On each drive axle of a slow field cart, a sprocket hub has to be kept at a fixed distance from the bearing beside it. Design what goes between them.

Datum is the end face of the bearing's inner ring, which turns with the axle; the ring is 34 mm outside, with a stationary seal and housing round it. The hub's end face lies 14.7 mm away. The hub's bore opens there in a chamfer 27 mm across, and its face is much larger than the ring. The axle is 25.35 mm in diameter, and your part slides on from its end.

When the cart slews, a side force of about 1 kN can pass along the axle through this part. Wet soil and dust get in. Two a year.

A plain sleeve is enough: it turns with the axle and only carries thrust. It is faced to 14.7 mm from S235 round tube.

The outside is 32 mm, smaller than the 34 mm inner ring, so it presses only on the part that turns and stays clear of the seal. The bore is 26 mm, 0.65 mm over the axle, which lets it slide on past paint and light rust.

Against the hub, the contact ring runs from the 27 mm chamfer out to 31.2 mm, inside the sleeve's own 0.4 mm edge chamfer. That is 192 mm², so 1 kN presses with about 5 MPa, and mild steel is ample. The faces need to be square more than they need to be hard, which is why they are turned. Paint keeps the rust off.

CAD program (CadQuery, mm):

```python
"""Inner spacer."""

import cadquery as cq

OUTER_X = 790
INNER_X = 485
DISC_T = 4
INSERT_SHORT = 14.3
WHEEL_X = 652  # the wheel's middle; every x is measured from the middle of the cart
PILOT_H = 4
FLANGE_T = 12
BOSS_L = 33
HUB_L = FLANGE_T + BOSS_L
SPROCKET_T = 4
CHAIN_X = 516
WHEEL_HUB_X, SPROCKET_HUB_X = WHEEL_X - DISC_T / 2, CHAIN_X + SPROCKET_T / 2
SPACER_D, SPACER_BORE, SPACER_EDGE = 32, 26, 0.4  # tubes on the axle that hold both hubs between the two bearings
SPACERS = {  # from x, to x
    "Inner spacer": (INNER_X + INSERT_SHORT, SPROCKET_HUB_X - PILOT_H),
    "Middle spacer": (SPROCKET_HUB_X + HUB_L, WHEEL_HUB_X - HUB_L),
    "Outer spacer": (WHEEL_HUB_X + PILOT_H, OUTER_X - INSERT_SHORT),
}


def spacer(start, end):
    return (
        cq.Workplane("XY")
        .circle(SPACER_D / 2)
        .extrude(end - start)
        .edges("%CIRCLE")
        .chamfer(SPACER_EDGE)
        .faces(">Z")
        .workplane(origin=(0, 0, 0))
        .hole(SPACER_BORE)
    )


result = spacer(*SPACERS["Inner spacer"])
```
